Background: a tower 820 mm wide is clad in sheet. A lifting carriage inside reaches out through two upright slots in its front. This panel covers the front right corner. x is from the tower's middle, y back from its front face, z from the floor, in mm.

- A carriage arm 15 mm thick moves up and down at x 163. Leave 3 mm or more.
- Outer faces at y 0 and x 410. The side panels begin at y 101.
- From z 152 up to a corner cap that starts at z 2224.5 and has a 60 mm outer corner radius.
- A treadmill's belt, 650 mm wide and with its top at z 148, runs in under the tower's front.
- The frame behind offers faces at y 2 and x 408, with tapped M4 holes at x 300, z 174, 700 and 1855, and at y 85, z 330, 1340 and 2120.
- Carries no load beyond a person leaning on it. Painted to match the tower, except at the screw seats: the screws alone bond the panel to the earthed frame.
- Mass counts; 30 needed a year.

The frame stands 2 mm inside the outer faces, so the sheet is 2 mm thick. Aluminium 5052 weighs a third of steel and takes the bend without cracking.

One laser-cut blank, about 309 mm wide and 2,072 mm high, is formed round a single 60 mm corner to match the cap above. That large radius is rolled or bent in small steps, and it also stiffens the long sheet. The front leg begins at x 174, which leaves 3.5 mm to the moving arm. The side leg ends at y 100, for a 1 mm seam to the side panel.

Six 4.5 mm holes take the M4 screws, three on each leg, so both legs are held along their height. The paint is masked off under the screw heads, so that they touch bare metal and earth the panel. The cut edges are broken by 0.3 mm before painting: hands pass along the slot, and paint pulls thin on a sharp edge.

The model, in CadQuery:

```python
"""Corner panel right."""

import cadquery as cq

CLEARANCE = {3: 3.4, 3.5: 4, 4: 4.5, 5: 5.5, 6: 6.6, 8: 9, 10: 11, 12: 13.5}
EDGE_BREAK = 0.3  # on open cut edges of pieces that are too large to tumble
TOWER_HALF = 410
TOWER_Z = (152, 2314)
SHOULDER = 90
CORNER_R = 60
PANEL_T = 2
CORNER_Y = 100
HATCH_Z = 456
SLOT_X, SLOT_W = 163, 22
TIE_Z = (700, 1855, 2132)
SIDE_TIE_Z = (330, HATCH_Z, 1340, 2120)
FRONT_STRIP = (640, 44, 6)
SILL_Z = TOWER_Z[0] + FRONT_STRIP[1] / 2  # a steel sill backs the panels where the belt runs in under them

CORNER_SCREWS = [(85, z) for z in SIDE_TIE_Z[:1] + SIDE_TIE_Z[2:]]
CORNER_FRONT_SCREWS = [(300, z) for z in (SILL_Z, *TIE_Z[:2])]

# The bent sheet
panel = (
    cq.Workplane("XY", origin=(0, 0, TOWER_Z[0]))
    .moveTo(SLOT_X + SLOT_W / 2, 0)
    .lineTo(TOWER_HALF - CORNER_R, 0)
    .tangentArcPoint((TOWER_HALF, CORNER_R), relative=False)
    .lineTo(TOWER_HALF, CORNER_Y)
    .lineTo(TOWER_HALF - PANEL_T, CORNER_Y)
    .lineTo(TOWER_HALF - PANEL_T, CORNER_R)
    .tangentArcPoint((TOWER_HALF - CORNER_R, PANEL_T), relative=False)
    .lineTo(SLOT_X + SLOT_W / 2, PANEL_T)
    .close()
    .extrude(TOWER_Z[1] - TOWER_Z[0] - SHOULDER)
)

# Clearance holes for screws
side_holes = (
    cq.Workplane("YZ", origin=(TOWER_HALF, 0, 0))
    .pushPoints(CORNER_SCREWS)
    .circle(CLEARANCE[4] / 2)
    .extrude(-(PANEL_T + 0.5))
)
front_holes = (
    cq.Workplane("XZ")
    .pushPoints(CORNER_FRONT_SCREWS)
    .circle(CLEARANCE[4] / 2)
    .extrude(-(PANEL_T + 0.5))
)
panel = panel.cut(side_holes).cut(front_holes)

# Breaks the sheet's cut edges on both faces; round holes under a head stay square
panel = (
    panel.faces("<Z or >Z or <X or >Y")
    .edges()
    .filter(lambda edge: edge.Length() > 15)
    .chamfer(EDGE_BREAK)
)

result = panel
```
